- What it does: closes the bottom of an underwater robot's upper box and joins it to a narrower hull below, which is open at the top.
- Datum: centre of the box; forward is positive.
- Box walls: 732 x 762 inside, the longer way fore and aft, with 10 mm inside corners.
- Hull: 420 wide outside, from 215 behind the datum to 340 ahead, walls 5 thick. Its upper edges meet the underside of this part.
- A bulkhead, 4 thick, stands on top, its rear face 215 behind the datum. Behind it is a dry bay at air pressure; ahead, box and hull are one oil room.
- A power unit 485 long and 250 wide must pass down into the hull.
- Six tapped bars for equipment are welded on top.
- Depth 10 m, so 1 bar on the dry bay. Oil-tight and watertight.
- 30 a year.

The dry bay decides the thickness. Its strip of floor spans 166 mm between rear wall and bulkhead, with 1 bar under it. As a clamped strip, 4 mm S235 sees 0.5 x 0.1 x (166/4)² = 86 MPa and bends in by under 0.2 mm. The rest of the floor has oil or water at nearly equal pressure on both sides and could be thinner, but one sheet is simpler.

It is laser-cut to 731.8 x 761.8 with 9.9 mm corners, 0.1 clear of the walls all round, so it drops in and can be welded tight.

The opening is 370 wide and 525 long, which passes the power unit with 40 to spare lengthwise. It leaves a ledge 20 wide inside the hull's sides and 10 inside its end walls, so the hull's edges always meet solid plate. The opening starts 11 ahead of the bulkhead, and its corners have a 15 mm radius.

The model, in build123d:

```python
"""Box floor. y runs forward, and the centre of the box lies at y = 400; the underside is at z = 0."""

from build123d import *

FIT_UP = 0.2  # gap round a plate that is set into others and welded
HULL_W = 420
HULL_T = 5
HULL_Y0 = 185
HULL_Y1 = 740
HULL_IN = HULL_W - 2 * HULL_T
BOX_W = 740
BOX_T = 4
BOX_BEND_R = 10
BOX_Y0 = 15
BOX_Y1 = 785
BOX_L, BOX_Y = BOX_Y1 - BOX_Y0, (BOX_Y0 + BOX_Y1) / 2


def box_plan(inset):
    with BuildSketch() as plan:
        with Locations((0, BOX_Y)):
            RectangleRounded(BOX_W - 2 * inset, BOX_L - 2 * inset, BOX_BEND_R + BOX_T - inset)
    return plan.sketch


with BuildPart() as floor:
    extrude(box_plan(BOX_T + FIT_UP / 2), BOX_T)
    with BuildSketch(), Locations((0, (HULL_Y0 + HULL_Y1) / 2)):
        RectangleRounded(HULL_IN - 40, HULL_Y1 - HULL_Y0 - 30, 15)
    extrude(amount=BOX_T, mode=Mode.SUBTRACT)

result = floor.part
```
